This body carries a palletizing robot's arm and turns on a table.

Datum: swing axis, at the table's top.
- Table: pilot 386 mm; sixteen M16 on 480 mm, the front six reachable only from below.
- On the table, 108 mm ahead, stands a motor 130 mm square, its top 361 mm up. It must come out with the turret in place.
- Shoulder axis: 200 ahead, 710 up. A reducer enters from each side: body 250 mm, flange seat 206 mm from the middle, sixteen M12 on 282 mm. Each gives up to 7 kN m. The arm's hubs turn between them, within ±122 mm.
- Balancer pins: 160 ahead, 915 up, on seats at ±206; spigot 25 mm, four M10 on 68 mm; 7 kN each.
- Swing stop: 55 kN, 290 mm ahead of the axis, 6 mm up.
- Arm's buffer: rubber, with an M10 stud, 382 ahead, 560 up.
- Motor leads: a gland cover on each side, 134 ahead, 400 up, four M6 at 94 × 90 mm. Their connector block, 70 × 130 mm, hangs from a hatch in the roof, 109 behind, 291 up.

Dusty hall; 200 a year.

A hollow column with two cheeks suits the loads, and coring it in ductile iron avoids a large weldment. It is sand cast on its side round one core, with 15 mm walls.

The column is 426 mm across at the foot. Both reducers at peak put 14 kN m on it; with a section modulus of about 1.9 million mm³ that is 7 MPa, so strength does not set the wall.

The breast leans forward to bring the shoulder 200 mm ahead. It hides six foot screws, so these thread into the 26 mm foot from below; the other ten bear on a milled arc behind. A finger ahead of the foot's rim, reaching 14 mm below its underside, meets the stop.

The cheeks thicken inward round the reducers, to 130 mm from the middle, 8 mm clear of the hubs. Their seats are bored and faced in one holding, so the reducers line up. The back slopes, and its 224 × 196 mm opening lets the motor out.

CAD program (CadQuery, mm):

```python
"""Turret. It faces -x, and its near side is -y. The z axis is the swing axis; z = 0 is the floor, 290 below the table's top, where the foot stands.
J1 is the swing; J2 and J3 are the shoulder's two drives, on the far and the near side."""

import math
import cadquery as cq

METRIC = {3: (0.5, 3.4, 5.5, 2.5, 6.5), 4: (0.7, 4.5, 7, 3, 8), 5: (0.8, 5.5, 8.5, 4, 10), 6: (1, 6.6, 10, 5, 11), 8: (1.25, 9, 13, 6, 15),
          10: (1.5, 11, 16, 8, 18), 12: (1.75, 13.5, 18, 10, 20), 16: (2, 17.5, 24, 14, 26), 20: (2.5, 22, 30, 17, 33)}
TAP_DRILL = {3: 2.5, 4: 3.3, 5: 4.2, 6: 5, 8: 6.8, 10: 8.5, 12: 10.2, 16: 14, 20: 17.5}
DRAFT = 1.5


def pos(x, y, height=0.0):
    return cq.Location(cq.Vector(x, y, height))


def z(height):
    return pos(0, 0, height)


def turn_x(angle):
    return cq.Location((0, 0, 0), (1, 0, 0), angle)


def turn_y(angle):
    return cq.Location((0, 0, 0), (0, 1, 0), angle)


def turn_z(angle):
    return cq.Location((0, 0, 0), (0, 0, 1), angle)


FLIP = turn_x(180)
TO_MINUS_Y = turn_x(90)


def polar(radius, angle):
    return radius * math.cos(math.radians(angle)), radius * math.sin(math.radians(angle))


def circle(diameter, count, first=0.0):
    return [polar(diameter / 2, first + 360 * k / count) for k in range(count)]


def grid(xs, ys):
    return [(x, y) for x in xs for y in ys]


def both(value):
    return -value, value


def spun(points):
    """A solid of revolution about z from its half section (radius, z)."""
    return cq.Workplane("XZ").polyline(points).close().revolve(360, (0, 0, 0), (0, 1, 0)).val()


# Cutters for hole patterns: "at" is the face that is drilled, its z out of the metal


def tapped(at, spots, size, depth, through=0):
    """Threads are plain, at the major diameter; blind ones end in the tap drill's point."""
    r = TAP_DRILL[size] / 2
    end = through or depth + 3 * METRIC[size][0]
    rest = [(r, -depth), (r, -end)] if depth < end else []
    cutter = spun([(0, 0), (size / 2, 0), (size / 2, -depth), *rest, (0, -end - (0 if through else 0.6 * r))])
    return [cutter.moved(at * pos(*spot)) for spot in spots]


def plain(at, spots, diameter, through):
    cutter = spun([(0, 0), (diameter / 2, 0), (diameter / 2, -through), (0, -through)])
    return [cutter.moved(at * pos(*spot)) for spot in spots]


def clear(at, spots, size, through):
    return plain(at, spots, METRIC[size][1], through)


def spot_faces(at, spots, depth):
    """Flat seats for the heads of M8 screws round these holes."""
    return plain(at, spots, METRIC[8][4], depth)


def from_both_sides(middle, half, spots, diameter, through):
    """Holes in line through two walls."""
    return [*plain(middle * z(half), spots, diameter, through), *plain(middle * FLIP * z(half), [(x, -y) for x, y in spots], diameter, through)]


SHOULDER_OUT, SHOULDER_UP = 200, 1000
SHOULDER = pos(-SHOULDER_OUT, 0, SHOULDER_UP) * TO_MINUS_Y  # x back, y up, z to the near side
CHEEKS = [SHOULDER * turn_y(180), SHOULDER]  # J2, J3: z outward
SHOULDER_GEAR_BODY = 250
SHOULDER_GEAR_CASE_HOLES = circle(282, 16, 11.25)
SPIGOT_H = 5
CASE_FIT_L = 25
SLEW_RING_WIDTH = 50
SLEW_CIRCLE = 570
SLEW_STEP = 4
MASTER_PIN = 8  # at the zero of J1, J2 and J3 a gauge pin passes through a reamed hole in both links
BASE_TOP = 222
TABLE_SEAT = BASE_TOP + SLEW_STEP + SLEW_RING_WIDTH
TABLE_RIM_T = 14
TABLE_PILOT = 386
TURRET_FOOT = TABLE_SEAT + TABLE_RIM_T
PAD_H = 4
TURRET_FOOT_T = 26
TURRET_SPOTS = circle(480, 16, 123.75)  # the first six lie under the breast: their screws go up from below, through the base's floor
SEAT_CUTTER, SEAT_RING, SEAT_DEPTH = (125, 10), 446, 2  # a side mill (diameter, width) faces the seat of the other ten, outside this ring
SEAT_END = 101.25  # the last of the ten, either way from +x
TURRET_SEAT = TURRET_FOOT + TURRET_FOOT_T - SEAT_DEPTH
TURRET_HOLES = clear(z(TURRET_SEAT), TURRET_SPOTS[6:], 16, TURRET_FOOT_T - SEAT_DEPTH)
BREAST_TAPS = tapped(z(TURRET_FOOT) * FLIP, TURRET_SPOTS[:6], 16, TURRET_FOOT_T, TURRET_FOOT_T)
SWING_FINGER, SWING_FINGER_UNDER = (45, 44, 3, -289.5), BASE_TOP + SLEW_RING_WIDTH + 4
SWING_ROOT, SWING_ROOT_UP = (30, 70, 4, -254), 3
J1_MASTER = [(-SLEW_CIRCLE / 2, 0)]
LUG_MASTER = plain(z(SWING_FINGER_UNDER) * FLIP, J1_MASTER, MASTER_PIN, TURRET_FOOT + TURRET_FOOT_T - SWING_FINGER_UNDER)
TURRET_FOOT_D, COLUMN_D, COLUMN_TOP_D, DECK, TURRET_WALL = 524, 426, 400, 850, 15
BREAST = [(385, -200, 140, 110), (420, -300, 178, 120), (520, -335, 188, 105), (650, -362, 193, 90), (780, -395, 196, 80), (DECK, -412, 197, 75)]  # z, front, half width, corner
BREAST_BACK = -20
SHELF = [(35, 600), (230, 538)]  # the sloping roof behind the cheeks: x, z
DECK_BACK, DECK_LIP, DECK_LIP_T = -130, 8, 20
FOOT_BOSS, FOOT_BOSS_TURN = (24, 32, 6, 254), -118  # on the rim of the foot
COLUMN_PORTS = [turn_z(a) * pos(0, -212.3, 355) * TO_MINUS_Y for a in (-2, -9)]  # J1's grease outlet, and a thread for a drip cup
COLUMN_TAPS = [*tapped(COLUMN_PORTS[0], [(0, 0)], 8, TURRET_WALL + 1, TURRET_WALL + 1), *tapped(COLUMN_PORTS[1], [(0, 0)], 6, 8)]
CHEEK_IN, CHEEK_OUT, CHEEK_FACE, CHEEK_RING_IN, CHEEK_PAD_D = 146, 202, 206, 130, 316
CHEEK_OUTLINE = [(0, 0, 170), (-150, -150, 18), (-105, -200, 18), (218, -200, 18)]
ANCHOR = (40, 205)  # the balancers' lower pivot, from the shoulder axis
LUG_OUTLINE, LUG_PAD_D = [(-25, 120, 12), (105, 120, 12), (96, 258, 30), (-16, 258, 30)], 92
WINDOW_AT = (66, -310)
WINDOW_SIZE = (76, 72)
WINDOW_PAD = (140, 136)
WINDOW_FACE = 204
BACK_SLOPE = math.degrees(math.atan2(DECK - SHELF[0][1], SHELF[0][0] - DECK_BACK))
MOTOR_HATCH_SEAT = pos(DECK_BACK, 11, DECK) * turn_y(BACK_SLOPE) * pos(143, 0, PAD_H)  # a milled rim; the J1 motor lifts out here
MOTOR_HATCH_SIZE = (256, 240, 20)
MOTOR_OPENING = (224, 196, 20)
MOTOR_HATCH_HOLES = [*grid((-96, 0, 96), both(109)), *grid(both(120), both(42))]
HATCH_SLOPE = math.degrees(math.atan2(SHELF[0][1] - SHELF[1][1], SHELF[1][0] - SHELF[0][0]))
HATCH_SEAT = pos(SHELF[0][0], 0, SHELF[0][1]) * turn_y(HATCH_SLOPE) * pos(76, 0, PAD_H)  # a milled rim
ROOF_SPOT = (HATCH_SEAT * z(-PAD_H), [(26, -130)])
ROOF_TAP = tapped(*ROOF_SPOT, 8, TURRET_WALL + 1, TURRET_WALL + 1)  # for a cable holder; a screw closes it
ROOF_SPOT_FACE = spot_faces(*ROOF_SPOT, SEAT_DEPTH)
HATCH_SIZE = (132, 196, 20)
HATCH_OPENING = (96, 152, 20)
HATCH_HOLES = [*grid(both(42), both(87)), *grid(both(57), both(32))]
WINDOW_HOLES = grid(both(47), both(45))
WINDOW_SEATS = [cheek * pos(side * WINDOW_AT[0], WINDOW_AT[1], WINDOW_FACE) for cheek, side in zip(CHEEKS, both(1))]  # milled
ANCHORS = [cheek * pos(side * ANCHOR[0], ANCHOR[1]) for cheek, side in zip(CHEEKS, both(1))]
ANCHOR_SPIGOT = 25
ANCHOR_PIN_HOLES = circle(68, 4, 45)
J2_MASTER, J3_MASTER = (176, 4), (165, -45)  # in the lower arm, which stands upright at zero, and in the crank, which lies level
CHEEK_MASTERS = [*plain(SHOULDER * turn_z(90) * pos(*J2_MASTER) * FLIP * z(CHEEK_OUT), [(0, 0)], MASTER_PIN, CHEEK_OUT - CHEEK_IN),
                 *plain(SHOULDER * z(CHEEK_OUT), [J3_MASTER], MASTER_PIN, CHEEK_OUT - CHEEK_IN)]
CHEEK_TOOLING = from_both_sides(SHOULDER, CHEEK_OUT, [(90, 176), (150, -120), (-125, -125)], 8, CHEEK_OUT - CHEEK_IN)
ANCHOR_HOLES = [hole for anchor in ANCHORS for hole in plain(anchor * z(CHEEK_FACE), [(0, 0)], ANCHOR_SPIGOT, CHEEK_FACE - CHEEK_IN)]
TURRET_WINDOW_TAPS = [tap for seat in WINDOW_SEATS for tap in tapped(seat, WINDOW_HOLES, 6, 12, 40)]
TURRET_TAPS = [*(tap for cheek in CHEEKS for tap in tapped(cheek * z(CHEEK_FACE), SHOULDER_GEAR_CASE_HOLES, 12, 30)),
               *(tap for anchor in ANCHORS for tap in tapped(anchor * z(CHEEK_FACE), ANCHOR_PIN_HOLES, 10, 22)),
               *tapped(HATCH_SEAT, HATCH_HOLES, 6, 10), *tapped(MOTOR_HATCH_SEAT, MOTOR_HATCH_HOLES, 6, 10)]
DECK_BUFFER_X = -382
DECK_BUFFER_TAP = tapped(z(DECK), [(DECK_BUFFER_X, 0)], 10, TURRET_WALL, TURRET_WALL)


def belt(posts):
    """The outline that runs anticlockwise round circles (x, y, radius); a radius of 0 is a corner."""
    runs = []
    for (x0, y0, r0), (x1, y1, r1) in zip(posts, [*posts[1:], posts[0]]):
        way = math.degrees(math.atan2(y1 - y0, x1 - x0) - math.acos((r0 - r1) / math.hypot(x1 - x0, y1 - y0)))
        runs.append((cq.Vector(x0, y0) + cq.Vector(*polar(r0, way)), cq.Vector(x1, y1) + cq.Vector(*polar(r1, way)), way))
    edges = []
    for (x, y, r), (_, arrive, way_in), (leave, onward, way_out) in zip(posts, [runs[-1], *runs], runs):
        if r:
            turn = (way_out - way_in) % 360
            edges.append(cq.Edge.makeThreePointArc(arrive, cq.Vector(x, y) + cq.Vector(*polar(r, way_in + turn / 2)), leave))
        edges.append(cq.Edge.makeLine(leave, onward))
    return cq.Wire.assembleEdges(edges)


def rounded(corners):
    """A convex polygon, anticlockwise, with a radius at each corner (x, y, radius)."""
    posts = []
    for before, (x, y, r), after in zip([corners[-1], *corners], corners, [*corners[1:], corners[0]]):
        a, b = (cq.Vector(p[0] - x, p[1] - y).normalized() for p in (before, after))
        centre = cq.Vector(x, y) + (a + b) * (r / abs(a.cross(b).z) if r else 0.0)
        posts.append((centre.x, centre.y, r))
    return belt(posts)


def oblong(width, height, radius, x=0.0, y=0.0):
    return rounded([(x + sx * width / 2, y + sy * height / 2, radius) for sx, sy in ((-1, -1), (1, -1), (1, 1), (-1, 1))])


def prism(outline, low, high):
    return cq.Solid.extrudeLinear(outline, [], cq.Vector(0, 0, high - low)).moved(z(low))


def across(points, half):
    """A prism across the turret, from its outline in x and z."""
    return cq.Workplane("XZ", origin=(0, half, 0)).polyline(points).close().extrude(2 * half)


def rod(diameter, low, high):
    return cq.Solid.makeCylinder(diameter / 2, high - low, cq.Vector(0, 0, low))


def slab(outline, half, edge):
    """A cast plate: the outline lies in the parting, the sides have draft, the edges a radius."""
    upper = cq.Workplane().add(outline).toPending().extrude(half, taper=DRAFT).faces(">Z").edges().fillet(edge)
    return upper.mirror("XY", union=True).val()


def pad(at, diameter):
    """A round cast pad on the outside of a cheek."""
    return cq.Workplane(cq.Plane(at * z(CHEEK_OUT - 6))).circle(diameter / 2).extrude(CHEEK_FACE - CHEEK_OUT + 6, taper=DRAFT)


def bore(at, diameter, depth, lead_in=0.8):
    """The cutter for a seat with a lead-in chamfer in the face at z = 0 of "at"."""
    r = diameter / 2
    return spun([(0, -depth), (r, -depth), (r, -lead_in), (r + lead_in, 0), (0, 0)]).moved(at)


def drill(body, cutters):
    return body.newObject([body.val().cut(*cutters).clean()])


def breast_section(front, half, corner, back=BREAST_BACK):
    return rounded([(front, 0, 0), (front + 12, -half, corner), (back, -half, 0), (back, half, 0), (front + 12, half, corner)])


def column(wall=0.0):
    """The turret's round column with the breast that carries the shoulder, under its sloping roofs; with a wall, the room in it."""
    rows = [*((h + 0.75 * wall, *section) for h, *section in BREAST[:2]), *BREAST[2:-1], (DECK - wall, *BREAST[-1][1:])]
    sections = [breast_section(front + wall, half - wall, corner - wall).moved(z(h)) for h, front, half, corner in rows]
    (x0, z0), (x1, z1) = SHELF
    low, high = TURRET_FOOT + TURRET_FOOT_T, DECK - wall
    body = (
        cq.Workplane(obj=cq.Solid.makeLoft(sections, True))
        .union(spun([(0, low), (COLUMN_D / 2 - wall, low), (COLUMN_TOP_D / 2 - wall, high), (0, high)]))
        .cut(across([(x0 - wall, z0 - wall * 0.75), (x1, z1 - wall * 1.05), (x1, DECK + 1), (x0 - wall, DECK + 1)], COLUMN_D))
    )
    if wall:
        body = body.cut(across([(DECK_BACK - 1.3 * wall, DECK), (x0 - 0.8 * wall, z0 - 0.75 * wall), (x0, DECK)], COLUMN_D))
    return body


def turret_solid():
    foot_top = TURRET_FOOT + TURRET_FOOT_T
    gap = [(-600, DECK), (DECK_BACK, DECK), SHELF[0], (300, SHELF[0][1]), (300, 1400), (-600, 1400)]
    body = (
        column()
        .union(rod(TURRET_FOOT_D, TURRET_FOOT, foot_top))
        .union(prism(oblong(*SWING_ROOT), TURRET_FOOT + SWING_ROOT_UP, foot_top))
        .union(prism(oblong(*SWING_FINGER), SWING_FINGER_UNDER, foot_top))
        .union(prism(oblong(*FOOT_BOSS), TURRET_FOOT + SWING_ROOT_UP, foot_top).moved(turn_z(FOOT_BOSS_TURN)))
        .union(prism(breast_section(BREAST[-1][1] - DECK_LIP, BREAST[-1][2] + 2, BREAST[-1][3], -320), DECK - DECK_LIP_T, DECK))
        .union(slab(belt(CHEEK_OUTLINE), CHEEK_OUT, 5).moved(SHOULDER))
        .union(slab(rounded(LUG_OUTLINE), CHEEK_OUT - 1, 4).moved(SHOULDER))
        .union(slab(oblong(*WINDOW_PAD, 20, *WINDOW_AT), WINDOW_FACE, 4).moved(SHOULDER))
        .cut(across(gap, CHEEK_IN))
        .union(prism(oblong(*HATCH_SIZE), -PAD_H - 1, 0).moved(HATCH_SEAT))
        .union(prism(oblong(*MOTOR_HATCH_SIZE), -PAD_H - 1, 0).moved(MOTOR_HATCH_SEAT))
    )
    for cheek, anchor in zip(CHEEKS, ANCHORS):
        body = (
            body.union(rod(CHEEK_PAD_D - 24, CHEEK_RING_IN, CHEEK_IN).moved(cheek))
            .union(pad(cheek, CHEEK_PAD_D))
            .union(pad(anchor, LUG_PAD_D))
        )
    return body


def turret_room():
    return (
        column(TURRET_WALL)
        .union(rod(TABLE_PILOT - 7, TURRET_FOOT - 10, TURRET_FOOT + TURRET_FOOT_T))
        .union(prism(oblong(*WINDOW_SIZE, 12, *WINDOW_AT), *both(WINDOW_FACE + 10)).moved(SHOULDER))
        .union(prism(oblong(*HATCH_OPENING), -25 - PAD_H, 5).moved(HATCH_SEAT))
        .union(prism(oblong(*MOTOR_OPENING), -25 - PAD_H, 5).moved(MOTOR_HATCH_SEAT))
        .union(rod(SHOULDER_GEAR_BODY - 6, *both(CHEEK_FACE + 10)).moved(SHOULDER))
    )


def screw_seat():
    """The side mill's path round the foot."""
    inner, outer = SEAT_RING / 2, SEAT_RING / 2 + SEAT_CUTTER[0]
    return (
        cq.Workplane(origin=(0, 0, TURRET_SEAT))
        .moveTo(*polar(outer, -SEAT_END))
        .threePointArc((outer, 0), polar(outer, SEAT_END))
        .tangentArcPoint(polar(inner, SEAT_END), relative=False)
        .threePointArc((inner, 0), polar(inner, -SEAT_END))
        .tangentArcPoint(polar(outer, -SEAT_END), relative=False)
        .close()
        .extrude(SEAT_CUTTER[1])
    )


turret = (
    turret_solid()
    .cut(turret_room())
    .cut(bore(z(TURRET_FOOT) * FLIP, TABLE_PILOT, SPIGOT_H + 1))
    .cut(screw_seat())
)
for cheek in CHEEKS:
    turret = turret.cut(bore(cheek * z(CHEEK_FACE), SHOULDER_GEAR_BODY, CASE_FIT_L + 2))
turret = drill(turret, [*TURRET_HOLES, *BREAST_TAPS, *DECK_BUFFER_TAP, *ROOF_TAP, *LUG_MASTER, *CHEEK_MASTERS, *COLUMN_TAPS, *ANCHOR_HOLES,
                        *CHEEK_TOOLING, *TURRET_WINDOW_TAPS, *TURRET_TAPS])
turret = drill(turret, ROOF_SPOT_FACE)

result = turret
```
